Behind the lid of a flameproof control box, the lower part of the front frame has no side wall near it and would bulge in an explosion. Three of these parts hold it to the box's back, where outside ribs take over.

- Front frame and back plate face each other 183 mm apart. The ribs are 205 mm apart, and each part stands opposite one.
- Height datum: the lid's lower row of bolts. Push buttons reach up to −62 behind the frame; the lid opening begins at +26.
- Cables pass through the box on both sides of each part, and over it.
- Load: tension. At the test pressure of 10.5 bar, each part holds a strip 205 wide and 210 high, or 45 kN.
- Needed: 300 a year.

The pull is straight, from the bolts to a rib, so a flat strip on edge is enough. With 10 by 35 mm of S355, the 45 kN give 129 MPa, about a third of yield at the test pressure.

The 183 mm length fits exactly between frame and back. The strip's ends are welded there, and their 35 mm are what the seams have to work with. That height fits between the push buttons and the lid opening, and leaves room above for cables. At 10 mm thick, it takes little width from the box.

It is a laser-cut rectangle with no holes or bends, since any notch would sit in the full tension.

CAD program (CadQuery, mm):

```python
"""Box stay, seen from the side: x runs from the box's front to its back, and y is the height above the floor.

The lid's lower row of bolts, the brief's datum, lies at y = 1303.
"""

import cadquery as cq

FRAME_T = 22
WALL_T = 10
BOX_Y = 165
BOX_BACK = 380
SHELL_Y = (BOX_Y + FRAME_T, BOX_BACK - WALL_T)
STAY_Z = (1285, 1320)

# it takes the pull of the lid's lower bolts to a rib
result = (
    cq.Workplane("XY")
    .box(SHELL_Y[1] - SHELL_Y[0], STAY_Z[1] - STAY_Z[0], WALL_T, centered=False)
    .translate((SHELL_Y[0], STAY_Z[0], 0))
)
```
